Where a small servo's lead leaves the case, this piece must keep a 20 N pull away from the soldered ends and stop the wires from kinking at the edge. Taking the lead's centre line and the case's outer face as zero, the wall is 1.2 mm thick and has a notch 5.8 mm wide and 3.2 mm high, centred on the lead and split at 1.1 mm above centre between two case parts that close on it vertically; inside, there is room 7.9 mm wide and down to 2.4 mm below centre. The lead is three 1.4 mm wires side by side, pushed through bare from the inner end before its plug is fitted, and 50,000 a year go into dry, dusty use.

The wires must slide in freely during assembly and yet be held in use, so the closing case does the gripping. The passage is 4.3 × 1.5 mm, a little over the 4.2 × 1.4 mm lead, with a 0.5 mm funnel at the inner end.

The neck is moulded 3.7 mm high for a notch of 3.2. Once closed, the 2.2 mm of rubber above and below the wires has only 3.2 − 1.4 = 1.8 mm left, so it is squeezed by nearly a fifth. Whether that holds 20 N is to be tested.

A flange on each side of the wall keeps the piece in the notch: 7.2 × 4.6 mm inside, which fits the room, and 7.9 × 4.9 mm outside. From the outer flange a boot tapers at 7° and ends 5.15 mm from the case, so that the bend starts softly.

TPE is soft enough for this squeeze and can be injection moulded, with a slide for the passage.

CAD program (CadQuery, mm):

```python
"""Strain relief. As moulded, before it is squeezed. Along x, with its origin on the lead's centre line in the outer face of the case."""

import cadquery as cq

CASE_L = 40.5
WALL = 1.2
PLAY = 0.1
NECK_W, NECK_H = 5.8, 3.2  # the notch in the case
PASSAGE_W, PASSAGE_H, FUNNEL = 4.3, 1.5, 0.5  # the lead slides in freely from the inner end
NECK_SQUEEZE = 0.5  # the closed case squeezes the rubber by a fifth onto the wires
INNER_FLANGE_W, INNER_FLANGE_H, INNER_FLANGE_T = 7.2, 4.6, 1.0
FLANGE_W, FLANGE_H, FLANGE_T, FLANGE_R, FLANGE_GAP = 7.9, 4.9, 1.2, 0.9, 0.3
BOOT_W, BOOT_H, BOOT_R, BOOT_END_X, BOOT_TAPER = 6.1, 3.2, 1.1, 25.4, 7


def rounded_block(x, width, height, radius, length, taper=0):
    """A block with rounded corners, extruded along x from the given x."""
    profile = cq.Sketch().rect(width, height).vertices().fillet(radius)
    return cq.Workplane("YZ", origin=(x, 0, 0)).placeSketch(profile).extrude(length, taper=taper)


def lead_passage(length):
    """The way for the three wires through the strain relief, from the funnel at its inner end."""
    inner_end = (-WALL - PLAY - INNER_FLANGE_T, 0, 0)
    funnel = (
        cq.Workplane("YZ", origin=inner_end)
        .slot2D(PASSAGE_W + 2 * FUNNEL, PASSAGE_H + 2 * FUNNEL)
        .extrude(FUNNEL, taper=45)
    )
    passage = cq.Workplane("YZ", origin=inner_end).slot2D(PASSAGE_W, PASSAGE_H).extrude(length)
    return passage.union(funnel)


boot_x = FLANGE_GAP + FLANGE_T
flange = (
    rounded_block(FLANGE_GAP, FLANGE_W, FLANGE_H, FLANGE_R, FLANGE_T)
    .faces(">X")
    .edges()
    .fillet(0.4)
)
boot = rounded_block(boot_x, BOOT_W, BOOT_H, BOOT_R, BOOT_END_X - CASE_L / 2 - boot_x, BOOT_TAPER)
neck = rounded_block(FLANGE_GAP, NECK_W, NECK_H + NECK_SQUEEZE, 0.3, -FLANGE_GAP - WALL - PLAY)
inner_flange = rounded_block(
    -WALL - PLAY, INNER_FLANGE_W, INNER_FLANGE_H, FLANGE_R, -INNER_FLANGE_T
)

result = flange.union(boot).union(neck).union(inner_flange).cut(lead_passage(BOOT_END_X))
```
